This cover closes the outer end of a drone's arm and holds a warning lamp. Datum: the arm's end face and axis.

- To be shut: a round clamp with a 70 mm cable opening, and two hollow pylons, 64 wide, reaching 96 up and down and leaning 5 degrees to the same side, the right as seen from beyond the arm's end. The clamp is in two halves, 1 mm apart; the slit on each side runs in to 40 from the axis.
- A 1.5 mm foam gasket lies between and must end up 1 mm thick, however hard the screws are turned.
- M4 threads at 47 to the side the pylons lean to, 7.25 up, and 47 to the other, 7.25 down. On half of the arms the whole face is turned half round the axis.
- Cables leave the opening, turn back on a 29 mm radius and enter each pylon at 64. They reach 17.5 beyond the face.
- Lamp: a 46 mm board on two small screws 36 apart, behind two half-round lenses, 2 thick, cut from a 54 mm disc with an 8 mm bar between.
- Propeller wash, rain, salt.
- 240 a year; the shape may still change.

The shape is awkward: a lamp housing, two cable hoods and a sealing flange, none of them in line because of the lean. A mould would be costly and soon out of date, so it is printed in PA12.

A 2.5 mm flange covers clamp and pylons. Alone it would bow between two screws and let the gasket leak, so it has a rim 10 high and a rib along each pylon. The screw ears stand 1 mm below the flange and rest on metal. They stop the squeeze at 1 mm, but alone they wouldn't bear a screw turned hard: at 3 N m it pulls about 3.7 kN, which is 165 MPa under its 7 mm head, and PA12 crushes at about 50. So each ear has a 7.2 mm hole for a zinc-nickel plated steel sleeve, 7 outside, 4.3 inside and 5 long, as the ear is thick. The sleeve passes the pull to the metal at about 155 MPa, which steel and the aluminium clamp both bear, and a 9 mm washer under the screw's head holds the ear down. The play in and round the sleeve, 0.3 and 0.2, is together that of a plain 4.5 hole.

The foam alone would leak at the clamp's two slits. Beside the hoods the cover presses the foam only from 40 to 42.5 off the axis, and there the slits pass under it. So their ends are filled flush with neutral-cure silicone sealant, from 40 to 44 off the axis and 5 deep, which is well past the 1 mm chamfer round the tube's end. It cures before the cover goes on.

Inside, the hoods are 38 wide and 19.5 deep, with 1 mm more from the gasket. That leaves 3 mm over the cables' bend.

The housing narrows from 84 to 66 and is 29 long, with 2 mm side walls and a 4 mm nose. Each lens drops into a recess with a 2 mm ledge for glue. Two bosses behind the bar between the lenses take the board's screws.

CAD program (build123d, mm):

```python
"""Tip cover. A round lamp housing on a ribbed flange, with a hood above and below in which the arm's cables turn back. Its ears set the gasket's squeeze.
z = 0 is the flange's underside, 1 mm outside the arm's end face; z points outward, y up, and the pylons lean toward +x."""

from build123d import *

CANT = 5  # both motors of an arm lean to the same side, so that their thrust helps the yaw torque
SLEEVE_D, SLEEVE_PLAY = 7, 0.2  # a steel sleeve in each ear, 4.3 inside and 5 long, takes the screw's pull
GLUE = 0.2
BRACKET_GAP = 1
EAR_W = 53
EAR_H = 14
CLAMP_SCREW = (24, 47)
PYLON_W = 64
PYLON_H = 96
COVER_D, COVER_NOSE, COVER_L, COVER_WALL, COVER_EAR = 84, 66, 29, 2, 4
COVER_FLANGE = 2.5
TIP_GASKET_GAP = 1
TIP_GASKET_RING = (72, 85)  # the ends of the clamp's slits under it are filled with silicone before the cover goes on
HOOD_W, HOOD_H, HOOD_L = 42, 140, 22
COVER_RIB, COVER_RIM = (5, 24), (3, 10)  # width and height of the rib along each pylon's middle, and of the rim round it
LENS_D, LENS_T, LENS_BAR, LENS_LEDGE = 54, 2, 8, 2  # two half-round lenses, with a level bar between them
LAMP_AT = 19
LAMP_SCREW = 18
BOARD_T = 1.6
LOW = (Align.CENTER, Align.CENTER, Align.MIN)
TURNS = [Rot(0, 0, 0), Rot(0, 0, 180)]
COVER_SCREWS = [(way * CLAMP_SCREW[1], way * (EAR_H + BRACKET_GAP / 2) / 2) for way in (1, -1)]


def turned(outline):
    """A piece turned about z from its (radius, z) outline."""
    with BuildPart(mode=Mode.PRIVATE) as part:
        with BuildSketch(Plane.XZ):
            Polygon(*outline, align=None)
        revolve(axis=Axis.Z)
    return part.part


def holes(*groups):
    """The round holes of a flat piece, from (spots, diameter) pairs."""
    return [Pos(x, y) * Face(Wire.make_circle(d / 2)) for spots, d in groups for x, y in spots]


PYLON_TURNS = [Rot(0, 0, -CANT), Rot(0, 0, 180 + CANT)]  # the two pylons, as the cover sees them


def cover_body(wall):
    with BuildPart(mode=Mode.PRIVATE) as hood:
        with BuildSketch(Plane.YZ) as side:
            Rectangle(HOOD_H / 2 - wall, HOOD_L - wall - 0.5, align=(Align.MIN, Align.MIN))
            fillet(side.vertices().group_by(Axis.Y)[-1].sort_by(Axis.X)[-1], HOOD_L - wall - 4)
        extrude(amount=HOOD_W / 2 - wall, both=True)
    with BuildPart(mode=Mode.PRIVATE) as body:
        add(turned([(0, 0), (COVER_D / 2 - wall, 0), (COVER_D / 2 - wall, HOOD_L - wall / 2), (COVER_NOSE / 2 - wall, COVER_L - 2 * wall),
                    (0, COVER_L - 2 * wall)]))
        with Locations(*PYLON_TURNS):
            add(hood.part)
    return body.part


def tip_face():
    """What the cover has to shut: the clamp ring and both pylons."""
    with BuildSketch(mode=Mode.PRIVATE) as face:
        Circle(TIP_GASKET_RING[1] / 2)
        with Locations(*PYLON_TURNS):
            RectangleRounded(PYLON_W, PYLON_H, 2, align=(Align.CENTER, Align.MIN))
    return face.sketch


def lens_outline(grow=0):
    with BuildSketch(mode=Mode.PRIVATE) as half:
        Circle(LENS_D / 2 + grow)
        split(bisect_by=Plane.ZX.offset(LENS_BAR / 2 - grow))
        fillet(half.vertices(), LENS_LEDGE + 1 + grow)
    return half.sketch


def cover_rib():
    (width, high), start = COVER_RIB, COVER_NOSE / 2
    with BuildPart(mode=Mode.PRIVATE) as rib:
        with BuildSketch(Plane.YZ):
            Polygon((start, 0), (PYLON_H, 0), (PYLON_H, COVER_RIM[1]), (HOOD_H / 2, high), (start, high), align=None)
        extrude(amount=width / 2, both=True)
    return rib.part


with BuildPart() as cover:
    extrude(tip_face(), amount=COVER_RIM[1])
    extrude(Pos(0, 0, COVER_FLANGE) * Face(tip_face().wire().offset_2d(-COVER_RIM[0])), amount=COVER_RIM[1], dir=(0, 0, 1), mode=Mode.SUBTRACT)
    add(cover_body(0))
    with Locations(*PYLON_TURNS):
        add(cover_rib())
    with BuildSketch():
        RectangleRounded(2 * EAR_W, 2 * EAR_H, 4)
    extrude(amount=COVER_EAR)
    with BuildSketch():
        RectangleRounded(2 * EAR_W, 2 * EAR_H, 4)
        Circle(TIP_GASKET_RING[1] / 2 + 0.3, mode=Mode.SUBTRACT)
    extrude(amount=-TIP_GASKET_GAP)
    add(cover_body(COVER_WALL), mode=Mode.SUBTRACT)
    with Locations(*[(way * LAMP_SCREW, 0, LAMP_AT + BOARD_T) for way in (-1, 1)]):
        Cylinder(3, COVER_L - LAMP_AT - BOARD_T - LENS_T, align=LOW)
        Cylinder(0.85, 5.6, align=LOW, mode=Mode.SUBTRACT)
    for grow, deep in ((GLUE, LENS_T), (-LENS_LEDGE, 2 * COVER_WALL)):
        with BuildSketch(Plane.XY.offset(COVER_L)), Locations(*TURNS):
            add(lens_outline(grow))
        extrude(amount=-deep, mode=Mode.SUBTRACT)
    extrude(holes((COVER_SCREWS, SLEEVE_D + SLEEVE_PLAY)), amount=COVER_EAR, both=True, mode=Mode.SUBTRACT)

result = cover.part
```
